- Stiffens the arched lower edge of a conveyor's front panel, where shoes and trolleys knock against it.
- Datum: middle of the panel's top edge; distances run down the panel's face.
- Panel: flat steel, 2 mm thick, 1580 mm wide. Its arch has a level crown at 442 mm, from 332 mm left to 332 mm right, and widens to 550 mm either side at the bottom edge, 680 mm down.
- The part lies flat against the panel's back.
- Brackets on the panel's back begin 757 mm either side of the middle.
- Toes need an opening at least 400 mm wide at its top and 140 mm high.
- 60 a year.

A 2 mm sheet is weakest along a long free edge, so the liner backs that edge with 3 mm DC01, laser-cut flat and welded on. Even bending separately, the two sheets are (2³ + 3³) / 2³ = 4.4 times as stiff as the panel alone.

Over the crown the liner runs from 380 to 520 mm down. The top 62 mm overlaps the panel for welding, and the other 78 mm hangs below it as an unbroken band.

At the sides it goes down to the panel's bottom edge, with feet from 550 to 640 mm either side of the middle. These tie the band to the panel's own feet and stay clear of the brackets.

The remaining opening is 470 mm wide at the top and 160 mm high.

CAD program (CadQuery, mm):

```python
"""Prow liner."""

import cadquery as cq

PROW_L = 680

half = [(640, -380), (640, -PROW_L), (550, -PROW_L), (235, -520)]

result = (
    cq.Workplane("XY", origin=(0, 0, -3))
    .polyline(half + [(-x, y) for x, y in half[::-1]])
    .close()
    .extrude(3)
)
```
